It takes the head of a countersunk M4 screw that pulls two halves of a current transformer together, and passes the 1900 N pull into the epoxy cast round it. The datum is the floor of a pocket in the plastic housing. That floor is 2 mm thick with a 6 mm hole, through which the part is put in from outside; the hole must be sealed before resin is poured on the far side.

The joint between the halves is 40 mm below the datum. Nothing may hold the steel cores apart there, so this part must stay well clear of the joint. The screw's head is 7.5 mm across with a 90° cone, and its shank must drop through freely. Below the floor, a wall lies 3.1 mm from the axis and the core 3.5 mm. Resin shear should stay under about 5 MPa. Indoor air; 40,000 a year.

The 6 mm hole sets the outside at 5.5, which leaves room for the raised crests of a knurl. The bore is 4.3, so the M4 shank drops through. That leaves a 0.6 mm wall of 9.2 mm², and just under the head it carries 1900 / 9.2 = 206 MPa. I therefore turn it from free-cutting steel 11SMnPb30 and zinc-plate it.

It reaches 32 mm below the pocket's floor. Of that, 30 mm is in resin, at 1900 / (π x 5.5 x 30) = 3.7 MPa. It ends 8 mm short of the joint and cannot become a stop.

A flange 7 mm across and 2 high sits on the floor. It overlaps the hole by 0.5 all round, enough to be cemented and seal the gap round the sleeve. The bore is open at both ends, so during the pour a waxed pin, a close fit in it, must keep the resin out. The pin runs on to the joint, and so leaves the screw's way through the last 8 mm of resin. A 90° countersink, 6.3 across, is cut into the flange and seats the screw's head.

CAD program (build123d, mm):

```python
"""Sleeve. Knurled, though drawn plain; it seats the closing screw's head. z = 0 is the pocket's floor, and +z runs down toward the joint.
The flange, from z = -2 to 0, is cemented over the hole in that floor."""

from build123d import *

SLEEVE_D, SLEEVE_BORE, SLEEVE_L = 5.5, 4.3, 32  # it ends short of the joint, so that its force goes through the cores
FLANGE_D, FLANGE_H, SEAT_D = 7, 2, 6.3
UPWARD = (Align.CENTER, Align.CENTER, Align.MIN)

with BuildPart() as sleeve:
    Cylinder(SLEEVE_D / 2, SLEEVE_L, align=UPWARD)
    with Locations(Pos(0, 0, -FLANGE_H) * Rot(180, 0, 0)):
        Cylinder(FLANGE_D / 2, FLANGE_H, align=(Align.CENTER, Align.CENTER, Align.MAX))
        CounterSinkHole(SLEEVE_BORE / 2, SEAT_D / 2, counter_sink_angle=90)

result = sleeve.part
```
